- Job: the front length of an underwater glider's pressure hull, dry inside.
- Both ends meet a neighbour's 220 mm shoulder; the shoulders stand 384 mm apart.
- From each shoulder a spigot 197.92 mm in diameter and 26 mm long enters the tube. Its two O-rings, 3.5 mm cord in 192.4 mm grooves, lie 11 to 23 mm from the shoulder and stand 199.4 mm across before they are squeezed.
- At the top of each spigot a key fills the first 6 mm from the shoulder, 30 mm wide, out to a radius of 109 mm. It sets the tube's angle.
- The tube slides over an electronics chassis 186 mm across.
- Load: sea at 15.1 MPa outside, and 574 kN along the axis.
- Sea water, paint scratches, months at a time.
- Zinc anodes sit on the hull's two end caps. They protect the tube only through bare metal contact at the shoulders, which a tie rod draws together.
- 20 a year.

Pressure decides this tube. A 5 mm wall with six ribs, 5 mm wide and 47.6 mm apart, averages 6.05 mm of metal, so the hoop stress is 15.1 x 110 / 6.05 = 275 MPa. 6061 would be at its yield point; 7075-T6 has about 500 MPa. The ribs stop at 190 mm, which leaves the chassis 2 mm all round.

Each end is bored to 198 mm for the spigot, which squeezes the cord to 2.8 mm, or 20%. The first 6.6 mm are opened to 201 mm so that the O-rings enter free, and a cone then leads them down to the seat by 10.2 mm, just before the first ring's place. The key notch is 6.15 mm deep, so it ends inside the wide mouth and never cuts the cone or a ring.

It is turned from heavy-wall tube, about half the bays from each end to keep the boring bar short. The notches are milled. Hard anodising and paint keep the sea off an alloy that corrodes easily. Both end faces are masked and left bare, so that they touch the shoulders metal to metal and the anodes protect the tube where the paint is scratched.

The model, in build123d:

```python
"""Fore tube. Z runs aft along the axis from the front shoulder, and Y is up."""

import math
from build123d import *

R = 110
FORE_TUBE = 270
FORE_RING = 654
AFT_RING = 1218
CAP = 1713
BAND = 12  # what shows of a joint ring
SEAM = 0.4  # chamfer on each side of a seam
SEAT_D = 198
SEAT_L = 28
MOUTH_D, MOUTH_L, LEAD_IN = 201, 6.6, 3.6  # the O-rings, 199.4 outside, pass clear of the key's notch and then meet an unbroken cone
BAY_D, RIB_D, RIB_W = 210, 190, 5  # 5 mm wall with close ribs: 280 MPa at 1500 m, elastic buckling at 2600 m
KEY_L = 30
KEY_W = 6
KEY_FOOT = 95
KEY_NOTCH = (2 * KEY_W + 0.3, KEY_L + 0.2, KEY_W / 2)  # twice its depth, width, corner
TUBES = {"fore": (FORE_RING - FORE_TUBE, 7), "mid": (AFT_RING - FORE_RING - BAND, 12), "aft": (CAP - AFT_RING - BAND, 10)}  # length, bays
RIB_PITCH = {name: (length - 2 * SEAT_L + RIB_W) / bays for name, (length, bays) in TUBES.items()}


def corners(points):
    """A closed outline as (point, radius of the arc that leads to it; 0 for a line, positive if it turns left).
    A point is (u, v), (u, v, "c", chamfer), (u, v, "r", fillet) or (u, v, "arc", radius)."""
    path = []
    for before, here, after in zip(points[-1:] + points[:-1], points, points[1:] + points[:1]):
        p, kind, size = Vector(*here[:2]), *(here[2:] or (None, 0))
        if kind in ("c", "r"):
            a, b = (Vector(*before[:2]) - p).normalized(), (Vector(*after[:2]) - p).normalized()
            back = size if kind == "c" else size / math.tan(math.acos(a.dot(b)) / 2)
            path += [(p + a * back, 0), (p + b * back, 0 if kind == "c" else math.copysign(size, -a.cross(b).Z))]
        else:
            path.append((p, size))
    return [((p.X, p.Y), radius) for (p, radius), (last, _) in zip(path, path[-1:] + path[:-1]) if (p - last).length > 1e-6]


def outline(points, plane=Plane.XY):
    """The sketch inside such an outline."""
    path = corners(points)
    with BuildSketch(plane) as sketch:
        with BuildLine():
            for (start, _), (end, radius) in zip(path[-1:] + path[:-1], path):
                RadiusArc(start, end, -radius) if radius else Line(start, end)
        make_face()
    return sketch.sketch


def half_section(points):
    """The sketch of a round piece, from (radius, z) points."""
    return outline(points, Plane.XZ)


def groove(radius, bottom, start, end):
    """The points of a square groove in a half section."""
    return [(radius, start), (bottom, start), (bottom, end), (radius, end)]


def radial(angle, z, radius=0):
    """A frame whose Z points out from the axis at that angle, and whose X points forward."""
    return Rot(0, 0, angle) * Pos(radius, 0, z) * Rot(0, 90, 0)


def tube_section(name):
    (length, bays), bay = TUBES[name], RIB_PITCH[name]
    ribs = [p for k in range(bays - 1, 0, -1) for p in groove(BAY_D / 2, RIB_D / 2, SEAT_L + k * bay, SEAT_L + k * bay - RIB_W)]
    mouth = [(MOUTH_D / 2, 0), (MOUTH_D / 2, MOUTH_L), (SEAT_D / 2, MOUTH_L + LEAD_IN), (SEAT_D / 2, SEAT_L), (BAY_D / 2, SEAT_L)]
    return [(R, 0, "c", SEAM), (R, length, "c", SEAM), *[(r, length - z) for r, z in mouth], *ribs, *mouth[::-1]]


name = "fore"

with BuildPart() as tube:
    revolve(half_section(tube_section(name)), Axis.Z)
    with BuildSketch(*[Plane(radial(90, z, KEY_FOOT)) for z in (0, TUBES[name][0])]):
        RectangleRounded(*KEY_NOTCH)
    extrude(amount=R - KEY_FOOT + 1, mode=Mode.SUBTRACT)  # notches for the seam keys

result = tube.part
```
